A bright accent strip for the right cheek of a robotic mower's face. The buyer wants it to look like polished metal.

Datum: x outward from the middle, y ahead of the rear axle, z above the ground, in mm.
- It is bonded to a black PC-ABS panel. The panel is upright there and curves in plan through (84, 379), (101, 356), (111, 333) and (114, 305).
- The visible band of that panel runs up to a crease at z 196. Its lower edge rises from z 167 at y 379 to z 184 at y 307, and from there its rear end slants back to y 298 at the crease.
- Three slanted air slots cross the rear of that band. The front edge of the foremost runs from y 333 at z 189 up to y 322 at z 203.

No load but a cleaning cloth and the hose. No sharp edges, and nothing for grass to hook on. It sits in full sun and rain. 30,000 of this hand are needed each year.

Polished metal would have to be formed to the curve. Moulded ABS takes the curve from the tool and chrome plates well, so it gives the look at less cost.

The strip is about 35 mm long and 3 mm high, and lies from z 192.5 to 195.5, just under the crease, so that it underlines it. Its back follows the panel's curve at 0.05 mm, which leaves an even film for the adhesive from end to end: the strip stops about 3 mm ahead of the nearest air slot.

It stands 1.8 mm proud. The upper and lower edges slope back to 0.9 mm, so a cloth slides over them and the light catches a facet. Ends cut straight across the mower would be steps 1.8 mm high with bare corners, and could catch a wisp of grass. So both ends slope down to 0.5 mm over their last 3 mm, and all outer edges are rounded by 0.3 mm. There are no pins or clips. The bond has only the strip's own small weight and the water jet to hold, and the panel needs no holes.

CAD program (build123d, mm):

```python
"""Right trim. Here x and y run against the brief's: the part lies at -x, and the nose points to -y. The origin and z are the same."""

import math
from build123d import *

FASCIA_PLAN = [(0, -413), (33, -413), (57, -410), (72, -398), (84, -379), (101, -356), (111, -333), (114, -305), (115, -260)]
TRIM_PLAN = [(80, -364), (95.9, -364), (114.4, -353.8), (111.5, -333), (80, -333)]  # its slanted sides slope the strip's ends down to 0.5
TRIM_Z, TRIM_EDGE = (192.5, 195.5), 0.3


def both(half):
    """A whole outline or pattern from its +x half."""
    return [*half, *((-p[0], *p[1:]) for p in reversed(half) if p[0])]


def outline(corners, inset=0.0, z=0.0):
    """A closed wire through corners (x, y, radius), moved inward by inset."""
    if sum(a[0] * b[1] - b[0] * a[1] for a, b in zip(corners, [*corners[1:], corners[0]])) < 0:
        corners = corners[::-1]
    points, bends = [Vector(c[0], c[1], z) for c in corners], []
    for k, corner in enumerate(corners):
        u, v = (points[k] - points[k - 1]).normalized(), (points[(k + 1) % len(points)] - points[k]).normalized()
        left, turn = Vector(-u.Y - v.Y, u.X + v.X), math.atan2(u.cross(v).Z, u.dot(v))
        p = points[k] + left * (inset / (1 + u.dot(v)))
        r = max(corner[2] - math.copysign(1, turn) * inset, 0.4) if corner[2:] and corner[2] else 0
        reach = r * math.tan(abs(turn) / 2)
        bends.append((p - u * reach, p + left.normalized() * math.copysign(r / math.cos(turn / 2) - r, turn), p + v * reach, r))
    edges = []
    for (a, m, b, r), following in zip(bends, [*bends[1:], bends[0]]):
        if r:
            edges.append(Edge.make_three_point_arc(a, m, b))
        edges.append(Edge.make_line(b, following[0]))
    return Wire(edges)


def block(corners, z0, z1, draft=0.0, inset=0.0):
    """A prism that has the outline at z0 and narrows toward z1 by the draft."""
    face, rise = Face(outline(corners, inset)), (0, 0, abs(z1 - z0))
    solid = Solid.extrude_taper(face, rise, draft) if draft else Solid.extrude(face, rise)
    return Pos(0, 0, z0) * (solid if z1 > z0 else solid.mirror(Plane.XY))


def curve(half, inset=0.0, z=0.0, closed=False):
    """A smooth symmetric plan through the points of its +x half, moved inward by inset. An open one is shut by a straight line."""
    points = both(half) if closed else [*((-x, y) for x, y in reversed(half[1:])), *half]
    line = Edge.make_spline([(x, y, z) for x, y in points], periodic=closed)
    inward = 1 if half[0][1] < half[-1][1] else -1
    count = 90 if closed else 48
    moved = []
    for k in range(count + (not closed)):
        way = line.tangent_at(k / count)
        moved.append(line.position_at(k / count) + Vector(-way.Y, way.X) * (inset * inward))
    edge = Edge.make_spline(moved, periodic=closed, parameters=list(range(count + 1)))
    return Wire([edge] if closed else [edge, Edge.make_line(moved[-1], moved[0])])


def swept(half, levels, closed=False):
    """A body through one smooth plan at several (inset, z)."""
    return Solid.make_loft([curve(half, inset, z, closed) for inset, z in levels], ruled=True)


def make_left_trim():
    low, high = TRIM_Z
    with BuildPart() as trim:
        add(swept(FASCIA_PLAN, [(-0.9, low), (-1.8, low + 1), (-1.8, high - 1), (-0.9, high)]))
        add(block(TRIM_PLAN, low - 1, high + 1), mode=Mode.INTERSECT)
        fillet([e for e in trim.edges() if e.center().X > 81], TRIM_EDGE)  # the edges at x = 80 go with the panel's room
        add(swept(FASCIA_PLAN, [(-0.05, low - 1), (-0.05, high + 1)]), mode=Mode.SUBTRACT)
    return trim.part


result = mirror(make_left_trim(), Plane.YZ)
```
